A gripper finger slides on two open rows of 4 mm balls. Something must close the ends of the rows, or the balls will run out. Datum: the lower edge of the finger's end face, at its middle.

- End face 15 mm wide and 11 mm high, with M2.5 holes at (±3.5, 7), their mouths countersunk at 90° to 3.8 mm, for countersunk screws with 4.7 mm heads.
- Ball centres at (±8.25, 3.5). Half of each ball's track is in the finger, the other half in guide walls at x ±9.
- The guide's floor is 0.5 mm below the datum. Nothing may rub on guide or floor.
- When the gripper closes, two such end faces come within 3.4 mm of each other, so each has 1.7 mm for everything fixed to it.
- Balls that creep may push with about 60 N.
- Greased, dry air.
- 8,000 a year.

At 8,000 a year a flat part with two holes suits a progressive die: pierced, coined for the screw heads and blanked from 1 mm stainless steel 304, cold-rolled to quarter hard.

The plate follows the finger's end face, set in 0.2 mm at top and bottom. At ball height an ear on each side reaches x 9.8, so it stands 0.8 mm inside the guide's track and covers the ball's centre. The ears taper to a half height of 0.7 mm, which keeps them clear of the track's flanks.

A ball presses on the ear, 0.75 mm beyond the finger's side. It pushes the plate away from the finger, so only the screw heads hold it. The ball's centre lies 5.9 mm from the nearer screw's axis and 3.55 mm from the edge of its head. Counting only a strip as wide as the head, 4.7 mm, 60 N brings it to 60 x 3.55/(4.7 x 1²/6) = 272 MPa. Annealed 304 yields at about 205 MPa and could stay bent, so the stock must be quarter hard, which yields at about 515 MPa.

The countersinks are 5 mm wide over 3.8 mm holes. The heads stand 0.25 mm proud, so plate and screws use 1.25 mm of the 1.7 mm allowed.

CAD program (OpenSCAD, mm):

```openscad
// Stopper plate. Flat on XY; y is the height above the finger's underside.

$fn = 96;

SIDES = [-1, 1];
TRACK_Z = 76;
FINGER_T = 15;
FINGER_Z = 72.5;
FOOT_H = 11;
TRACK_H = TRACK_Z - FINGER_Z;
PLATE_T = 1;
PLATE_INSET = 0.2;
PLATE_R = 0.6;
PLATE_HOLE_D = 3.8;
PLATE_SINK_D = 5;
// an ear's reach, and its half heights
EAR_Y = 9.8;
EAR_TIP = 0.7;
EAR_ROOT = 2.2;
SCREW_Y = 3.5;
SCREW_H = 7;
eps = 0.01;

// The corners of a stopper plate; its ears reach into the guide's tracks.
module plate_outline() {
    half = [
        [FINGER_T / 2 - PLATE_R, PLATE_INSET],
        [EAR_Y, TRACK_H - EAR_TIP],
        [EAR_Y, TRACK_H + EAR_TIP],
        [FINGER_T / 2, TRACK_H + EAR_ROOT],
        [FINGER_T / 2, FOOT_H - PLATE_INSET]
    ];
    polygon(concat(half, [for (i = [len(half) - 1 : -1 : 0]) [-half[i][0], half[i][1]]]));
}

// Rounds the outer corners, then the inner ones.
module fillet_corners(r) {
    offset(r = -r) offset(delta = r)
        offset(r = r) offset(delta = -r)
            children();
}

// A through hole with a 90 degree countersink in the top face.
module countersunk_hole() {
    sink_h = (PLATE_SINK_D - PLATE_HOLE_D) / 2;
    translate([0, 0, -eps])
        cylinder(d = PLATE_HOLE_D, h = PLATE_T + 2 * eps);
    translate([0, 0, PLATE_T - sink_h])
        cylinder(r1 = PLATE_HOLE_D / 2, r2 = PLATE_SINK_D / 2 + eps, h = sink_h + eps);
}

difference() {
    linear_extrude(PLATE_T)
        fillet_corners(PLATE_R)
            plate_outline();
    for (s = SIDES)
        translate([s * SCREW_Y, SCREW_H, 0])
            countersunk_hole();
}
```
